At the end of a lifter's first arm link, an upright post carries the elbow. This part joins the post to the link. Positions are from the elbow's axis.

- The link's box tube, 50 mm wide, ends 42 mm from the axis. Two upright cheeks, 9.5 mm thick and 50 mm apart, run on along its sides past the axis. The part lies on their top edges, which are lower than the tube's top, and is welded to them and to the tube.
- The post's foot is 64 mm in diameter, with a 25 mm spigot 8 mm long. It has six M8 threads on a 44 mm circle, at 0, 50, 130, 180, 230 and 310° from the tube's direction. The screws come from below.
- A cable passes through the post's 18 mm bore.
- The post brings 690 N m of bending from any side.
- 30 are needed a year.

The moment has to pass from six screws into two cheeks, so this is a thick plate: 15.88 mm of 304, laser cut, then drilled and reamed in a jig. The most heavily loaded M8 sees about 4.9 kN, with the post tipping about its rim.

Towards the link the plate is a fork. Its slot is 50.4 mm wide and 50 mm deep and straddles the tube, so it can be welded to the tube's flanks and not just to its end.

It is 76 mm wide. The cheeks are 69 mm across, and the 3.5 mm ledge on each side is room for a 3 mm fillet weld.

The 25 mm bore centres the post on its spigot, with a chamfer at its mouth, and leaves the cable's way open. The screw heads, 13 mm wide, stay 1.6 mm clear of the cheeks. A 3 mm fillet in the corner inside would reach 1.4 mm under the four heads beside the cheeks and keep them from seating, so along those screws the cheeks are welded from outside only.

CAD program (build123d, mm):

```python
"""Elbow flange."""

import math
from build123d import *

G159 = 15.88
CLEAR = {3: 3.4, 4: 4.5, 5: 5.5, 6: 6.6, 8: 9, 10: 11}
LEAD_IN = 0.8
UP = (0, 0, 1)
LINK_1_W = 50
LINK_1_END = 42
FLANGE_X, FLANGE_W, FLANGE_T = (-42, 92), 76, G159
SPIGOT_D = 25
ELBOW_BOLTS = [(22 * math.cos(math.radians(a)), 22 * math.sin(math.radians(a))) for a in (0, 50, 130, 180, 230, 310)]


def rounded(corners):
    """A face with these corners; a third number rounds its corner."""
    ends = []
    for a, b, c in zip(corners[-1:] + corners[:-1], corners, corners[1:] + corners[:1]):
        at, r = Vector(*b[:2]), b[2] if len(b) > 2 else 0
        u, v = (Vector(*a[:2]) - at).normalized(), (Vector(*c[:2]) - at).normalized()
        half = math.acos(max(-1, min(1, u.dot(v)))) / 2
        ends.append((at + u * (r / math.tan(half)), at + (u + v).normalized() * (r / math.sin(half) - r), at + v * (r / math.tan(half))) if r else (at,))
    edges = []
    for this, following in zip(ends, ends[1:] + ends[:1]):
        if len(this) == 3:
            edges.append(Edge.make_three_point_arc(*this))
        if (following[0] - this[-1]).length > 1e-6:
            edges.append(Edge.make_line(this[-1], following[0]))
    face = Face(Wire(edges))
    return face if face.normal_at().Z > 0 else -face


def both_halves(half):
    """An outline that is symmetric about the first axis."""
    return half + [(x, -y, *r) for x, y, *r in half[::-1]]


def frames(points, way):
    """Places at these points, with z pointing that way."""
    return [Plane(tuple(p), z_dir=way).location for p in points]


def on_z(points, z):
    return [(x, y, z) for x, y in points]


def drill(points, face, d, depth):
    """Holes into the face that looks this way."""
    with Locations(*frames(points, face)):
        Cylinder(d / 2, depth, align=(Align.CENTER, Align.CENTER, Align.MAX), mode=Mode.SUBTRACT)


def lead_in(points, face, d):
    with Locations(*frames(points, face)):
        Cone(d / 2, d / 2 + LEAD_IN, LEAD_IN, align=(Align.CENTER, Align.CENTER, Align.MAX), mode=Mode.SUBTRACT)


(nose, tail), w, fork = FLANGE_X, FLANGE_W / 2, LINK_1_W / 2 + 0.2
with BuildPart() as flange:
    extrude(rounded(both_halves([(nose, w, 20), (tail, w, 4), (tail, fork), (LINK_1_END, fork)])), FLANGE_T)
    drill([(0, 0, FLANGE_T)], UP, SPIGOT_D, FLANGE_T)
    lead_in([(0, 0, FLANGE_T)], UP, SPIGOT_D)
    drill(on_z(ELBOW_BOLTS, FLANGE_T), UP, CLEAR[8], FLANGE_T)

result = flange.part
```
